- Purpose: holds a 22 mm solenoid coil on its valve. Maintenance staff remove it by hand to change the coil.
- Yearly quantity: 20,000.
- Datum: the coil's front end face, on the coil's axis.
- A steel stud, M8x0.75, stands 5 mm proud of this face; its thread runs from 1 mm to the tip.
- The coil's end face is 21.6 mm high, with edges rounded by 1.2 mm and a 9.1 mm bore. The nut must press on this face before it reaches the end of the stud.
- Pilot air leaves through the middle of the stud each time the valve switches off. Its narrowest passage is 1.2 mm, and the nut may not choke it.
- Tightening: 0.5 Nm with the fingers, which pulls the stud with about 310 N.
- Room: 11 mm from the axis, above and below.
- Surroundings: -10 to 50 °C, splashing water, and heat from a coil whose winding may reach 130 °C.

Fingers have to reach 0.5 Nm, so the nut is made nearly as large as the room allows. At 19.5 mm diameter, two fingers each push with 0.5 / 0.0195 = 26 N. Eight flutes, 1.4 mm deep, give them grip. They stop 2 mm above the coil, which leaves a full round rim to press on it.

Glass-filled polyamide stands the coil's warmth and does not rust. Injection moulding forms the flutes and thread in one shot, which suits 20,000 a year.

The thread is 5.6 mm deep for a 5 mm stud, so the nut clamps the coil with 0.6 mm to spare. About 3.5 mm of full thread engages. If half of that length carries load, the shear is 310 / (π × 8 × 1.75) = 7 MPa.

A 1.5 mm hole through the end lets the pilot air out; it is wider than the 1.2 mm passage before it.

Solid, the nut would be 5.75 mm thick around the thread, and would sink and distort as it cooled. A ring groove 5.2 mm deep, open toward the coil, leaves 1.8 to 2 mm around the thread and 1.5 to 2.9 mm outside.

The model, in CadQuery:

```python
"""Coil nut."""

from math import radians, tan
import cadquery as cq

M8F_D = 8
COIL_NUT_L = 7


def spin(line):
    """Revolves a closed section of (diameter, z) points about the Z axis."""
    return (
        cq.Workplane("XZ")
        .polyline([(d / 2, z) for d, z in line])
        .close()
        .revolve(360, (0, 0, 0), (0, 1, 0))
    )


def disc(d, z0, z1, draft=0):
    """A round of diameter d at z0, which narrows by the draft toward z1."""
    d1 = d - 2 * abs(z1 - z0) * tan(radians(draft))
    return spin([(0, z0), (d, z0), (d1, z1), (0, z1)])


nut = disc(19.5, 0, COIL_NUT_L, draft=1).edges(">Z").fillet(0.6)

flute = disc(2 * 2.8, COIL_NUT_L, 2, draft=1).edges("<Z").fillet(0.5)
flutes = (
    cq.Workplane("XY")
    .polarArray(11, 0, 360, 8)
    .eachpoint(lambda loc: flute.val().moved(loc))
)

coring = spin([(11.6, 0), (13.8, 0), (13.5, 5.2), (11.9, 5.2)])

result = (
    nut.cut(flutes)
    .cut(disc(M8F_D, 0, COIL_NUT_L - 1.4))
    .cut(coring)
    .cut(cq.Workplane("XY").circle(0.75).extrude(COIL_NUT_L))
)
```
